Under the nose of a climbing robot's 3 mm deck, one part has to take the safety line's hook and the screws of the tool on top.

Datum: the middle tool screw, at the deck's underside. x runs backward.

- Tool: M6 screws from above at x = -34, 0 and 34, on the centre line.
- Deck: countersunk M4 screws from above at x = -45, 17, 51 and 70, on the same line.
- Hook: needs a 14 mm opening across the robot, free of sharp edges.
- Fall load: 4 kN, pulling forward along the deck.
- Two tubes end beside it from x = 16 backward; stay within 9 mm of the centre line.
- Two foam rollers, 187 mm across, turn side by side below it. Their axis is at x = 17.5, 123 mm down, so their tops come up to 29 mm below the deck.
- The tool weighs 18 kg.
- Outdoor use; 25 a year.

All seven screws lie on one line, so the part can be a narrow keel standing on edge. It is laser cut from 12 mm 7075, then drilled and tapped from its top edge. Twelve millimetres leaves 3 mm beside each M6 thread and passes between the tubes.

The eye sits at x = -17, midway between two tool screws, and 13 mm down. The keel is 18 mm deep along most of its length and bulges to about 27 mm round the eye. Some 149 mm² are left above and below the opening, so 4 kN makes 27 MPa on average. Both rims of the eye are bevelled by 1.5 mm for the hook. The bulge clears the foam rollers by 8 mm. A thicker hook that hangs under the eye would rub on them, so the line must be kept taut, to draw the hook forward.

The keel is 128 mm long, which spreads the pull over four M4 screws at 1,000 N each. It also stiffens the thin deck where the tool sits.

The model, in FreeCAD:

```python
"""Anchor. The safety line's hook goes in its eye, whenever the robot is off the ground. It also takes the tool's screws.

Here x = 0 lies 230 mm behind the middle tool screw; y points up from the deck's underside, and z across the robot."""

import FreeCAD as App
import Part
from FreeCAD import Vector

TOOL_X = -230
TOOL_PITCH = 34
ANCHOR_X, ANCHOR_T, ANCHOR_H, ANCHOR_NOSE, ANCHOR_TIP, ANCHOR_HEEL = (-281, -153), 12, 18, 8, 29, 20
ANCHOR_EYE, ANCHOR_EYE_D, ANCHOR_EYE_EDGE, ANCHOR_SCREWS_X = (-247, -13), 14, 1.5, (-275, -213, -179, -160)
TOOL_HOLES = [(TOOL_X + k * TOOL_PITCH, 0) for k in (-1, 0, 1)]
ANCHOR_SCREWS = [(x, 0) for x in ANCHOR_SCREWS_X]
ANCHOR_THREADS = [(Vector(x, 0, 0), d) for places, d in ((ANCHOR_SCREWS, 4), (TOOL_HOLES, 6)) for x, _ in places]

tip = (ANCHOR_EYE[0], -ANCHOR_TIP)
side = [(ANCHOR_X[0], 0), (ANCHOR_X[0], -ANCHOR_NOSE), tip, (tip[0] + ANCHOR_HEEL, -ANCHOR_H), (ANCHOR_X[1], -ANCHOR_H), (ANCHOR_X[1], 0)]
outline = Part.makePolygon([Vector(x, y, -ANCHOR_T / 2) for x, y in side + side[:1]])
part = Part.Face(outline).extrude(Vector(0, 0, ANCHOR_T))

# The tip and the heel
corners = [e for e in part.Edges
           if abs(e.CenterOfMass.z) < 0.01
           and e.CenterOfMass.y < -ANCHOR_NOSE - 0.01
           and e.CenterOfMass.x < ANCHOR_X[1] - 0.01]
part = part.makeFillet(ANCHOR_EYE_D, corners)

# The eye, countersunk on both sides
part = part.cut(Part.makeCylinder(ANCHOR_EYE_D / 2, ANCHOR_T, Vector(*ANCHOR_EYE, -ANCHOR_T / 2)))
for s in (1, -1):
    part = part.cut(Part.makeCone(ANCHOR_EYE_D / 2 + ANCHOR_EYE_EDGE, ANCHOR_EYE_D / 2, ANCHOR_EYE_EDGE,
                                  Vector(*ANCHOR_EYE, s * ANCHOR_T / 2), Vector(0, 0, -s)))

for place, d in ANCHOR_THREADS:
    part = part.cut(Part.makeCylinder(d / 2, ANCHOR_TIP, place, Vector(0, -1, 0)))

result = part.removeSplitter()
Part.show(result)
```
